- Closes the open top of the drum on a bottle-top dispenser and hides two clamping nuts. Service staff must be able to prise it off and refit it.
- Datum: the drum's top edge and axis.
- Drum: a recess 49.2 mm across and 1.1 mm deep. Its deck has its underside 16.5 mm down. Two opposite openings in the deck, 8.3 mm wide, run from 18.55 to 21.45 mm off the axis.
- Under the deck, the valve block fills a radius of 18.5 mm.
- A fixed neck, 21.1 mm across at most, rises through the middle. The nut it belongs to reaches to 1.6 mm below the datum.
- The pump's sleeve comes down to 4 mm above the datum.
- It carries no working load. It meets splashes of reagent and 121 °C steam.
- Quantity: 20,000 a year.

- **Form:** a flat ring with two long hooks, injection moulded in autoclavable PP, so that it snaps on without screws.
- **Ring:** 48.8 mm across, lying in the drum's recess with 0.2 mm a side. The hole is 21.3 mm, close round the neck. The underside stays 0.5 mm above the nut, and the top stands at most 0.9 mm over the drum, well clear of the sleeve.
- **Hooks:** 8 mm wide and 2.2 mm thick at the root, they pass through the deck and catch under it. Each must bend 0.55 mm to get through. Over 15.4 mm of free length the strain is 1.5 × 2.2 × 0.55 / 15.4² = 0.8 %, which PP bears repeatedly. Hooks catching near the top would be far shorter and strained much more.
- **Release:** the catching face slopes by 0.3 mm over its 0.6 mm depth, so a firm pull bends the hook inward. A square face would lock. The ring's edge gives no hold for that pull: it is rounded and stands only 0.7 mm over the drum, and the gap round it is 0.2 mm. So there is a notch beside each hook, 6 mm wide and cut 3 mm in from the edge through the full thickness. It leaves 2.1 mm open inside the 1.1 mm wide ledge that the ring rests on. A screwdriver up to 0.8 mm thick and 5.5 mm wide goes in there, leans out by some 50° and levers from beneath, one hook after the other. A notch 2 mm deep would leave only 1.1 mm, and the blade would stand so steep that it pressed the ring against the neck more than up. Splashes can enter by the notches, as by the gaps round the ring: it is a cover, not a seal.
- Slides in the mould free the barbs.

The part in build123d (millimetres):

```python
"""Cover ring. Origin level with the drum's top. Two hooks catch under the drum's deck; their ramps let it be prised off."""

from build123d import *

PLAY = 0.15  # a side, between mouldings
FLOOR_Z = 54
DRUM_TOP = 70.5
NECK_D = 21
MOUTH_R = 24.6
LEDGE = 1.1
HOOK_Y, HOOK_W, HOOK_T, HOOK_BARB = 21.4, 8, 2.2, 0.6
NOTCH_W, NOTCH_DEPTH, NOTCH_ANGLE = 6, 3, 25  # the angle is from the hook, so that the blade's tip clears it


def spin(*points, on=Plane.XZ, mode=Mode.ADD):
    """Revolves an (r, z) profile about the plane's upright axis; a third figure rounds that corner."""
    with BuildSketch(on) as profile:
        Polygon(*[p[:2] for p in points], align=None)
        for r, z, radius in (p for p in points if len(p) == 3):
            fillet(profile.vertices().sort_by_distance((r, z, 0))[0], radius)
    return revolve(profile.sketch, Axis(on.origin, on.y_dir), mode=mode)


r, hole, catch = MOUTH_R - 0.2, NECK_D / 2 + PLAY, FLOOR_Z - DRUM_TOP
with BuildPart() as ring:
    with BuildSketch(Plane.YZ):
        Polygon((HOOK_Y - HOOK_T, 0), (HOOK_Y, 0), (HOOK_Y, catch), (HOOK_Y + HOOK_BARB, catch - 0.3), (HOOK_Y + HOOK_BARB, catch - 0.8),
                (HOOK_Y - 0.4, catch - 2.5), (HOOK_Y - HOOK_T + 0.2, catch - 2.5), align=None)
        mirror(about=Plane.YZ)
    extrude(amount=HOOK_W, both=True)
    with BuildSketch():
        Rectangle(HOOK_W, 4 * HOOK_Y)
    extrude(amount=2 * catch, taper=1, mode=Mode.INTERSECT)
    spin((hole, -LEDGE), (r, -LEDGE), (r, 0.7, 1), (hole, 0.9))
    with PolarLocations(r, 2, start_angle=90 - NOTCH_ANGLE):  # notches for a screwdriver, which levers the ring up
        Box(2 * NOTCH_DEPTH, NOTCH_W, 4 * LEDGE, mode=Mode.SUBTRACT)

result = ring.part
```
